Design the lid for the electronics hatch on top of a six-rotor sprayer. It also carries the flight controller.
- Hatch: 128 mm round opening in a flat plate.
- Six M3 screws from above into fixed threads, on a 70 mm radius, evenly spaced.
- A soft sponge ring, 2 mm thick, seals between plate and lid and is squeezed to 1.4 mm.
- Screw heads and a grommet round the lid limit it to 76 mm radius.
- The controller measures 56 × 40 mm, weighs 50 g and is stuck on a foam pad in the middle. All its leads run outward above the lid.
- The lid must lift off before any plug inside the hub is pulled.
- Hosed down daily.
- 60 a year.

A lid that lifts off first can't have leads through it, and every hole is also a leak. So this is a plain disc with six screw holes and nothing else.

It is 149 mm across, which covers the hatch by 10.5 mm all round for the seal and stays 1.5 mm inside the room allowed. The holes are 3.4 mm, with 2.8 mm of metal to the edge.

The load is a 50 g controller and the push of a soft sponge between screws 70 mm apart. For that, 1.5 mm sheet is enough, and a thicker disc would only add weight at the top of the machine. I choose 5052-H32, which stands up to wet chemicals better than the stronger aircraft alloys. It is laser-cut, and the flat middle gives the foam pad a clean face to stick to.

The model, in FreeCAD:

```python
"""Hub cover. Closes the hatch and carries the flight controller. No lead passes it, so it lifts off before the arms' plugs are pulled."""

import math
import FreeCAD as App
import Part
from FreeCAD import Vector

CLEAR = {3: 3.4, 4: 4.5, 5: 5.5}  # clearance holes of metric screws
THIN_SHEET = 1.5
ARM_ANGLES = [30 + 60 * k for k in range(6)]
COVER_R = 74.5
COVER_SCREW_R = 70


def turned(x, y, angle):
    a = math.radians(angle)
    return x * math.cos(a) - y * math.sin(a), x * math.sin(a) + y * math.cos(a)


SIDE_ANGLES = [a - 30 for a in ARM_ANGLES]
COVER_SCREWS = [turned(COVER_SCREW_R, 0, a) for a in SIDE_ANGLES]

cover = Part.makeCylinder(COVER_R, THIN_SHEET)
holes = [Part.makeCylinder(CLEAR[3] / 2, THIN_SHEET + 2, Vector(x, y, -1)) for x, y in COVER_SCREWS]

result = cover.cut(holes)
Part.show(result)
```
